- The straight link between elbow and wrist of a robot arm with 10 kg payload. Shoulder to shoulder the castings stand 456 mm apart.
- Elbow casting: spigot 71 mm across, 22 long, with eight M4 radial threads 11 mm from its shoulder.
- Wrist casting: spigot 71 mm across, 10.5 long, with six M4 radial threads 5.5 mm from its shoulder.
- Both castings are 82 to 84 mm across at the joint; nothing may stand out further except cable holders.
- Three cable holders sit in one line along the outside, 55, 285 and 400 mm from the elbow end, each with two M4 screws 28 mm apart.
- Each casting's threads are evenly spaced. Angles round the tube count anticlockwise, seen from the wrist end, from the side that faces along the elbow's axis toward the upper arm: the elbow casting's first thread is at 22.5°, the wrist casting's at 30°, and the line of holders at 140°.
- Three thin cables run inside.
- Load: 110 N m of bending at the elbow end, 28 N m at the wrist end. The camera at the end must not sway.
- 20 a year.

Stiffness matters here, not strength. A drawn 6061 tube, 80 mm across with a 5 mm wall, sees about 7 MPa at the elbow end, with the screw holes taken off. The two moments mean a force of (110 − 28)/0.456 = 180 N at the far end. It bends the tube 180 × 456³/(3 × 69,000 × 832,000) = 0.10 mm, and the 28 N m add 0.05.

On the lathe it is cut to 456 mm and both ends are bored from 70 to 71 mm, 2 mm deeper than each spigot, so that the tube's ends meet the castings' shoulders. A drawn bore alone would not centre them.

Countersunk M4 screws go in radially and stay under the surface. At the elbow each carries about 4 × 110,000/(8 × 71) = 775 N. The wrist's short spigot puts its row 5.5 mm from the end, which leaves only a thin rim beside each countersink; the load there is about a third as large.

Six M4 threads go straight into the wall for the holders. A jig places all holes.

The part in OpenSCAD (millimetres):

```openscad
// Forearm tube.

$fn = 96;

SCREW = 4;
CLEAR = 4.5;
SUNK_HEAD = 2.24;  // ISO 10642, times the thread
SUNK_BY = 0.3;  // countersunk heads lie this far under the face
LEAD_IN = 0.5;

// The necks of the housings at both ends, which the tube slides onto
SPIGOT_D = 71;
ROOT_SHOULDER = 68;
ROOT_SPIGOT_L = 22;
ROOT_SCREWS = 8;
ROOT_ROW = 11;  // its screws, from the shoulder
WRIST_SHOULDER = 48;
WRIST_SPIGOT_L = 10.5;
WRIST_SCREWS = 6;
WRIST_ROW = 5.5;

FOREARM = 572;
FOREARM_TUBE_D = 80;
ARM_TUBE_WALL = 5;
FOREARM_TUBE_L = FOREARM - ROOT_SHOULDER - WRIST_SHOULDER;
HOLDER_SCREWS = 28;
HOLDERS_AT = [55, 285, 400];
HOLDER_TURN = 140;
SIDES = [-1, 1];
eps = 0.1;

outer = FOREARM_TUBE_D / 2;

module drill(d, depth) {
    translate([0, 0, -depth])
        cylinder(d = d, h = depth + eps);
}

module countersink(d, depth) {
    mouth = SUNK_HEAD * d / 2 + SUNK_BY;
    hole = CLEAR / 2;
    rotate_extrude()
        polygon([
            [0, 0.5], [mouth + 0.5, 0.5], [hole, hole - mouth],
            [hole, -depth], [0, -depth]
        ]);
}

// Places its children on the outside of the tube, with z pointing out of the face
module radial(angle, z) {
    rotate([0, 0, angle])
        translate([outer, 0, z])
            rotate([0, 90, 0])
                children();
}

// A ring of screws that straddles the x axis
module neck_screws(count, z) {
    for (k = [0 : count - 1])
        radial((k + 0.5) * 360 / count, z)
            countersink(SCREW, ARM_TUBE_WALL + 1);
}

module holder_threads() {
    for (along = HOLDERS_AT, side = SIDES)
        radial(HOLDER_TURN, along + side * HOLDER_SCREWS / 2)
            drill(4, ARM_TUBE_WALL + 1);
}

module tube(length) {
    inner = outer - ARM_TUBE_WALL;
    seat = SPIGOT_D / 2;
    near = ROOT_SPIGOT_L + 2;
    far = length - WRIST_SPIGOT_L - 2;
    rotate_extrude($fn = 192)
        polygon([
            [seat, LEAD_IN], [seat + LEAD_IN, 0],
            [outer - LEAD_IN, 0], [outer, LEAD_IN],
            [outer, length - LEAD_IN], [outer - LEAD_IN, length],
            [seat + LEAD_IN, length], [seat, length - LEAD_IN],
            [seat, far], [inner, far], [inner, near], [seat, near]
        ]);
}

difference() {
    tube(FOREARM_TUBE_L);
    neck_screws(ROOT_SCREWS, ROOT_ROW);
    neck_screws(WRIST_SCREWS, FOREARM_TUBE_L - WRIST_ROW);
    holder_threads();
}
```
